On this toy submarine the tower is all that shows when the boat floats at rest. The air in it is part of the boat's buoyancy, so the amount must never change.

Requirements, in mm from the nose on the hull's axis (x aft, z up):

- Stands on a flat deck at z 18.2, centred at x 41.7, and ends at z 26.
- The deck has a lens-shaped spigot, 18.6 long, 4.5 wide and 1.2 high, which closes the tower from below.
- The deck under it is about 10 wide and ends at x 47.7. Behind that the spigot runs on to x 51 and the tower to x 53.7, over the open grille of the dive propeller's duct.
- Takes 20 N sideways at z 25, and a fall of the 63 g boat from 0.85 m onto its top.
- Works in fresh water, 10 to 40 °C.
- Looks like a submarine's tower, with detail on both sides.
- 200,000 a year.

A single closed chamber holds the same air whether the boat is dry or has lain in water for an hour, so the tower has no openings. Its port holes and hatch are only engraved.

It is an ABS moulding, 24 mm long and 6.8 wide, lens-shaped to slip through the water and to follow the spigot. The flanks are 1.1 mm thick at the foot, which puts the hollow 0.05 mm outside the spigot for glue. The two ends are 2.55 mm thick and the gap there is 0.13 mm, so the glue must be one that fills it: behind the deck's end, the glue round the spigot alone seals the chamber. The hollow narrows upward by 0.6 degrees so that the core draws out below. The roof is 1.2 mm thick at the middle and slightly crowned.

The mould's halves open sideways, because the detail is on the flanks. At 0.2 mm deep it leaves 0.9 mm of wall. The side push and the fall onto the roof are still to be tested on glued samples.

The part in build123d (millimetres):

```python
"""Tower."""

from build123d import *

LENGTH = 122
HEIGHT = 45
AXIS_Z = 19  # the hull's axis above the keel
WALL = 1.2
COVER_WALL = 1.1
CORE_DRAFT = 0.6
LINE_W = 0.45
LINE_D = 0.2
DECK_Z = 18.2
TOWER_X0, TOWER_X1, TOWER_Y, TOWER_EDGE_R, TOWER_CROWN = 29.7, 53.7, 3.4, 0.5, 0.2
TOWER_Z = HEIGHT - AXIS_Z
TOWER_PANEL = ((TOWER_X0 - 1, 25.4), (34.6, 23.8), (34.6, 21.7), (TOWER_X0 - 1, 20))
TOWER_AFT_PANEL = ((TOWER_X1 + 1, 25.7), (51, 24.6), (51, 22.3), (TOWER_X1 + 1, 21.7))
TOWER_STEPS, TOWER_STEP = ((50.9, 21.2), (50.9, 19.5), (52.6, 21)), (1.1, 1.2)  # three small sunk plates under that panel
PORT_XS, PORT_Z, PORT_D, TOWER_HATCH = (35.6, 40.1, 47.2), 21, 0.9, (41.9, 20.3, 2.2)
SIDES = (-1, 1)
FAR = 30  # reaches past the hull on every side


def level(z):
    return Plane.XY.offset(z)


def rod(start, end, d, end_d=None):
    """A cylinder from point to point, or a cone if its far end has another diameter."""
    way = Vector(end) - Vector(start)
    plane = Plane(start, z_dir=way)
    return Solid.make_cone(d / 2, end_d / 2, way.length, plane) if end_d else Solid.make_cylinder(d / 2, way.length, plane)


def frame_line(points, w=LINE_W):
    """A closed engraved line that runs just inside these corners."""
    with BuildSketch() as line:
        Polygon(*points, align=None)
        offset(amount=-w, kind=Kind.INTERSECTION, mode=Mode.SUBTRACT)
    return line.sketch


def corners(x, y, w, h):
    return (x - w / 2, y - h / 2), (x + w / 2, y - h / 2), (x + w / 2, y + h / 2), (x - w / 2, y + h / 2)


def lens(inset=0, tip=TOWER_EDGE_R):
    """The tower's plan: two arcs that meet in rounded edges."""
    half, w = (TOWER_X1 - TOWER_X0) / 2 - TOWER_EDGE_R, TOWER_Y - TOWER_EDGE_R
    centre = (half**2 - w**2) / (2 * w)
    with BuildSketch() as plan:
        for s in SIDES:
            with Locations(Pos((TOWER_X0 + TOWER_X1) / 2, s * centre) * Rot(Z=90 * s)):
                Circle(centre + TOWER_Y - inset, mode=Mode.ADD if s < 0 else Mode.INTERSECT)
        fillet([plan.vertices().sort_by(Axis.X)[k] for k in (0, -1)], tip)
    return plan.sketch


with BuildPart() as tower:
    with BuildSketch(level(DECK_Z)):
        add(lens())
    extrude(amount=TOWER_Z - DECK_Z)
    crown = (TOWER_Y**2 + TOWER_CROWN**2) / (2 * TOWER_CROWN)
    add(rod((0, 0, TOWER_Z - crown - 0.01), (LENGTH, 0, TOWER_Z - crown - 0.01), 2 * crown), mode=Mode.INTERSECT)
    with BuildPart(mode=Mode.SUBTRACT):
        with BuildSketch(Plane.XZ):
            x, z, size = TOWER_HATCH
            for points in (TOWER_PANEL[::-1], TOWER_AFT_PANEL, corners(x, z, size, size)):
                add(frame_line(points))
            with Locations(*TOWER_STEPS):
                Rectangle(*TOWER_STEP)
            with Locations([(x, PORT_Z) for x in PORT_XS]):
                Circle(PORT_D / 2)
        extrude(amount=FAR, both=True)
        extrude(level(DECK_Z) * lens(LINE_D, TOWER_EDGE_R - LINE_D), amount=FAR, dir=(0, 0, 1), mode=Mode.SUBTRACT)
    # one chamber, glued shut, so that it holds the same air dry and soaked
    with BuildSketch(level(DECK_Z)):
        add(lens(COVER_WALL))
    extrude(amount=TOWER_Z - DECK_Z - WALL, taper=CORE_DRAFT, mode=Mode.SUBTRACT)

result = tower.part
```
